The side of a server cabinet is closed by two lift-off covers, one above the other. Between them sits a fixed strip that carries the upper cover.

What it must do, measured from the strip's centre and outer face:
- fill an opening 906 mm long and 180 mm high, going no more than 27 mm inwards, since a member of the frame runs behind it at mid-height;
- screw to four M5 nuts behind it, at 430 mm to each side and 52 mm up and down;
- bear the upper cover, 8 kg, whose foot stands 89 mm above the centre;
- hold two press-in pegs that need 5 mm holes and locate that foot, 300 mm to each side and 14 mm behind the outer face;
- carry a weld-on 6.3 mm earth tab on its inner face, at mid-height and 250 mm to the left of the centre as seen from outside, for the lead that bonds it to the frame;
- look like the covers, in a dry room.

Two per cabinet, 2,000 a year.

The strip has to be a face and a shelf at once, so I fold it as a channel: a 178 mm web with a 25 mm flange along the top and bottom. The top flange is the shelf, and its outside lies exactly at the 89 mm that the cover's foot needs. The two 5 mm peg holes are in that flange only, 14 mm back from the face.

The load is small, about 80 N over a free length of 860 mm between the screws. Folded 1.2 mm DC01 is stiff enough for that. It is laser cut and bent, the earth tab is welded on, and then it is powder coated with the tab masked.

At 902 mm long it leaves 2 mm at each end of the opening. Four 5.5 mm holes take the M5 screws with a little play, so that the strip can be lined up with the covers. The ends stay open, since nothing bears on them.

The model, in CadQuery:

```python
"""Middle strip, lying on its outer face at z = 0: in the cabinet, y points up and z inwards."""

import cadquery as cq

THIN = 1.2
DEPTH = 980
BAND = 37
SPAN = DEPTH - 2 * BAND
SEAM, STRIP_H, STRIP_SCREWS, STRIP_INSET = 2, 178, (-52, 52), 23
PANEL_W = SPAN - 2 * SEAM
PANEL_D = 25
PEGS, PEG_IN = (-300, 300), 14


def channel(t, width, depth, length):
    """A folded channel along x, open at the top, with an inner bend radius of t."""
    outer = (
        cq.Workplane("XY")
        .box(length, width, depth, centered=(True, True, False))
        .edges("|X and <Z")
        .fillet(2 * t)
    )
    inner = (
        cq.Workplane("XY", origin=(0, 0, t))
        .box(length, width - 2 * t, depth - t, centered=(True, True, False))
        .edges("|X and <Z")
        .fillet(t)
    )
    return outer.cut(inner)


def holes(plane, d, places, reach=3):
    return plane.pushPoints(places).circle(d / 2).extrude(reach, both=True)


def across(y):
    """The plane at y, with x to the right and z up."""
    return cq.Workplane("XZ", origin=(0, y, 0))


def four(x, y):
    return [(i * x, j * y) for j in (-1, 1) for i in (-1, 1)]


strip = (
    channel(THIN, STRIP_H, PANEL_D, PANEL_W)
    .cut(holes(cq.Workplane("XY"), 5.5, four(SPAN / 2 - STRIP_INSET, STRIP_SCREWS[1])))
    .cut(holes(across(STRIP_H / 2), 5, [(x, PEG_IN) for x in PEGS]))
)

result = strip
```
